This piece carries the sprockets and feeds a three-speed hub. Positions run rightward from the hub's middle. Angles run anticlockwise seen from the right, from where the wheel turns clockwise.

- Cassette: standard nine-spline seat, 34.5 mm over 32 mm floors, 26.5 to 61.4; lockring 30.5 mm x 24 tpi.
- Bearings: it runs on eight 6.35 mm balls at 41, radius 10.2, and supports the wheel through 22 4 mm balls at 19.6, radius 19. A fixed 28.6 mm cap fills the right mouth from 44 to 50.5.
- Clutch: a 15.6 mm shaft with four 3.2 mm teeth to 19.6 mm, at 56, 134, 236 and 314 degrees. It must stop at 28.5, with 20 degrees of free turn clockwise from those angles.
- Two pawls, 5.4 mm thick with springs, 6.2 mm bosses, 1.5 mm pins, at radius 12.5, 6 and 186 degrees. Each pushes 4.1 kN at peak, inside a 34.4 mm bore.
- A plate bears at 9.6 on two 2 mm studs, radius 12.5, 85 and 265 degrees. Its two fingers reach over the nose to 13.3, 16 mm from the axis.
- A dust ring of 39.2 mm bore surrounds the foot from 21.8 to 22.8, and a fixed 17.6 mm spring cap stands inside from 34.5 to 38.5.

20,000 yearly.

Sprocket seat, both ball tracks and pawl seats are one piece of 16MnCr5, so no joint carries the torque. It is cold formed, with the inner spline open to the left and the outer one to the right. It is case hardened up to the lockring thread, and the tracks are ground.

The nose is 31.4 mm across, 1.5 mm clear of the surrounding bore. Two pockets in its face, 5.6 mm deep, hold pawl and spring. Their round seats, 0.05 mm larger in radius than the bosses, take the 4.1 kN, so the 1.6 mm pin holes only locate.

The spline room is the clutch's own outline swept through 20 degrees, with 0.3 mm of radial room for the driver to cock on its balls. It ends at 28.5 against a 3 mm web, which stops the clutch teeth. The right mouth is bored 29.4 mm, a 0.4 mm grease gap round the cap. One wider groove keys the sprockets.

The model, in FreeCAD:

```python
"""Driver, along its own z, which points right; z = 0 is the foot of the cassette body, 24.4 mm right of the hub's middle."""

import math

import FreeCAD as App
import Part
from FreeCAD import Vector

OVER_LOCKNUTS = 135
STROKE = 12
PAWL_BOSS = 6.2
PIN_ROOM = 0.8  # under each pawl pin and stud, so that the longest of its standard doesn't stand proud
PAWL_HOLE = 1.6
DRIVER_PIN_L = 10
SOCKET_R = PAWL_BOSS / 2 + 0.05
POCKET_W = 5.6
CAGE_X = -13.5
CAGE_R = 19.5
CLUTCH_DISC = 8.7
CLUTCH_L = 30
SHAFT_R, SHAFT_TIP_R, SHAFT_SPLINE_W, SHAFT_SPLINES_AT = 7.8, 9.8, 3.2, (56, 134)  # two pairs, clear of the driver's pawl sockets
SPLINE_PLAY, FLANK_PLAY = 0.3, 0.1  # room for the driver to cock on its balls under load
LOST_MOTION = 20  # the driver turns back this far on the clutch, which works the release plate
PLATE_T = 0.8
PLATE_PLAY = 0.1
STUD_D = 2
STUD_L = 8
STUD_AT = 85
SMALL_BALL = 6.35
SMALL_R = 10.2
LARGE_BALL = 4
LARGE_R = 19
TRACK_PLAY, TRACK_OPEN = 0.05, 0.15
SMALL_GAP, LARGE_GAP = SMALL_BALL / 2 + TRACK_PLAY, LARGE_BALL / 2 + TRACK_PLAY
SMALL_TRACK, LARGE_TRACK = SMALL_BALL / 2 + TRACK_OPEN, LARGE_BALL / 2 + TRACK_OPEN
LARGE_X = 19.6
RIGHT_NUT_L = 11
CONE_BALL_Z = 14.5
WASHER_T = 1
CAP_ROOM_R = 14.7
RIGHT_CONE_X = OVER_LOCKNUTS / 2 - RIGHT_NUT_L - WASHER_T
RIGHT_FACE = 21.4
BALL_RING_T = 3
DRIVER_X = RIGHT_FACE + BALL_RING_T
BODY_R, SPLINE_R, SEAT_LENGTH, SPLINE_RELIEF = 16, 17.25, 34.9, 1.9
SPLINES, GROOVE_W, GROOVE_AT = 9, 6.2, 17
KEY_GROOVE_W, KEY_GROOVE_AT = 8.5, 13  # the wide groove beside the narrow spline keys the sprockets
FOOT_R, STOP_R, STOP_L = 19.3, 19, 2.1
BODY_L = STOP_L + SEAT_LENGTH
LOCKRING_D = 30.5
LOCKRING_L = 8
NOSE_R, NOSE_Z = 15.7, CAGE_X + CLUTCH_DISC + STROKE + 2.5 - DRIVER_X
DRIVER_PIVOT_R, DRIVER_PAWL_AT, DRIVER_BORE_R, DRIVER_WEB = 12.5, 6, 10, 3
SPLINE_FLOOR = CAGE_X + CLUTCH_L + STROKE - DRIVER_X  # stops the clutch in first gear
STUD_DEPTH = STUD_L - PLATE_T - 2 * PLATE_PLAY + PIN_ROOM  # the press stops at a set height over the nose, which leaves the plate free
DRIVER_FLOOR = RIGHT_CONE_X - CONE_BALL_Z - SMALL_GAP - DRIVER_X

ORIGIN, AXIS = Vector(0, 0, 0), Vector(0, 0, 1)


def outline(corners):
    """A face through the corners; a third number rounds that corner, which must be square."""
    points = [Vector(corner[0], 0, corner[1]) for corner in corners]
    edges = []
    last = points[-1]
    for i, corner in enumerate(corners):
        point = points[i]
        if len(corner) == 3:
            back = (points[i - 1] - point).normalize() * corner[2]
            ahead = (points[i + 1] - point).normalize() * corner[2]
            middle = point + (back + ahead) * (1 - math.sqrt(0.5))
            edges.append(Part.LineSegment(last, point + back).toShape())
            edges.append(Part.Arc(point + back, middle, point + ahead).toShape())
            last = point + ahead
        else:
            edges.append(Part.LineSegment(last, point).toShape())
            last = point
    return Part.Face(Part.Wire(edges))


def turned(profile):
    return outline(profile).revolve(ORIGIN, AXIS, 360)


def bar(radius, angle, length, width, height, z):
    """A block whose middle stands at a radius and an angle, with its length along the radius."""
    block = Part.makeBox(length, width, height, Vector(radius - length / 2, -width / 2, z))
    return block.rotated(ORIGIN, AXIS, angle)


def pawl_sockets(pivot_r, at):
    """Two pockets in an end face: a round seat takes each pawl's thrust, and the spring's straight leg stands on the flat floor."""
    pocket = Part.makeBox(CAGE_R, CAGE_R, POCKET_W, Vector(pivot_r - SOCKET_R, SOCKET_R - CAGE_R, NOSE_Z))
    upright = [edge for edge in pocket.Edges if abs(edge.tangentAt(edge.FirstParameter).z) > 0.9]
    pocket = pocket.makeFillet(SOCKET_R, upright).rotated(ORIGIN, AXIS, at)
    return pocket.fuse(pocket.rotated(ORIGIN, AXIS, 180))


LARGE_Z = LARGE_X - DRIVER_X
DRIVER_OUTSIDE = [
    (NOSE_R - 0.5, NOSE_Z), (NOSE_R, NOSE_Z + 0.5), (NOSE_R, LARGE_Z - 2.5), (LARGE_R - LARGE_GAP, LARGE_Z - 1),
    (LARGE_R - LARGE_GAP, LARGE_Z + LARGE_GAP, LARGE_TRACK), (FOOT_R, LARGE_Z + LARGE_GAP), (FOOT_R, 0),
    (STOP_R, 0), (STOP_R, STOP_L - 0.6), (STOP_R - 0.6, STOP_L), (SPLINE_R, STOP_L), (SPLINE_R, BODY_L - SPLINE_RELIEF),
    (BODY_R, BODY_L - SPLINE_RELIEF), (BODY_R, BODY_L - 0.2), (BODY_R - 0.2, BODY_L)]
DRIVER_CUP = [
    (CAP_ROOM_R, DRIVER_FLOOR + 5), (SMALL_R + SMALL_GAP, DRIVER_FLOOR + 4), (SMALL_R + SMALL_GAP, DRIVER_FLOOR, SMALL_TRACK),
    (DRIVER_BORE_R, DRIVER_FLOOR), (DRIVER_BORE_R, SPLINE_FLOOR + DRIVER_WEB)]
GROOVES = [(KEY_GROOVE_AT, KEY_GROOVE_W)] + [(GROOVE_AT + 360 * k / SPLINES, GROOVE_W) for k in range(1, SPLINES)]


def cassette_grooves():
    """Straight flanks, and floors that are round about the axis."""
    grooves = [bar(FOOT_R, angle, BODY_R, width, BODY_L, 0) for angle, width in GROOVES]
    return grooves[0].multiFuse(grooves[1:]).cut(Part.makeCylinder(BODY_R, BODY_L))


def driver_spline():
    """The room that the splines of the clutch's shaft sweep as it turns."""
    length = SPLINE_FLOOR - NOSE_Z
    splines = [
        bar(SHAFT_R, at - turn + side, SHAFT_R, SHAFT_SPLINE_W + 2 * FLANK_PLAY, length, NOSE_Z)
        for at in SHAFT_SPLINES_AT
        for turn in (0, LOST_MOTION / 2, LOST_MOTION)
        for side in (0, 180)
    ]
    tip = Part.makeCylinder(SHAFT_TIP_R + SPLINE_PLAY, length, Vector(0, 0, NOSE_Z))
    return splines[0].multiFuse(splines[1:]).common(tip)


def nose_holes(at, diameter, depth):
    """Two opposite holes in the nose, on the circle of the pawl pivots."""
    hole = Part.makeCylinder(diameter / 2, depth, Vector(DRIVER_PIVOT_R, 0, NOSE_Z)).rotated(ORIGIN, AXIS, at)
    return hole.fuse(hole.rotated(ORIGIN, AXIS, 180))


mouth = [(LOCKRING_D / 2, BODY_L), (LOCKRING_D / 2, BODY_L - LOCKRING_L), (CAP_ROOM_R, BODY_L - LOCKRING_L)]
bore = [(SHAFT_R + SPLINE_PLAY, SPLINE_FLOOR + DRIVER_WEB), (SHAFT_R + SPLINE_PLAY, NOSE_Z)]
pin_holes = nose_holes(DRIVER_PAWL_AT, PAWL_HOLE, DRIVER_PIN_L + PIN_ROOM)
stud_holes = nose_holes(STUD_AT, STUD_D, STUD_DEPTH)

result = (
    turned(DRIVER_OUTSIDE + mouth + DRIVER_CUP + bore)
    .cut(cassette_grooves())
    .cut(driver_spline())
    .cut(pawl_sockets(DRIVER_PIVOT_R, DRIVER_PAWL_AT))
    .cut(pin_holes)
    .cut(stud_holes)
    .removeSplitter()
)
Part.show(result)
```
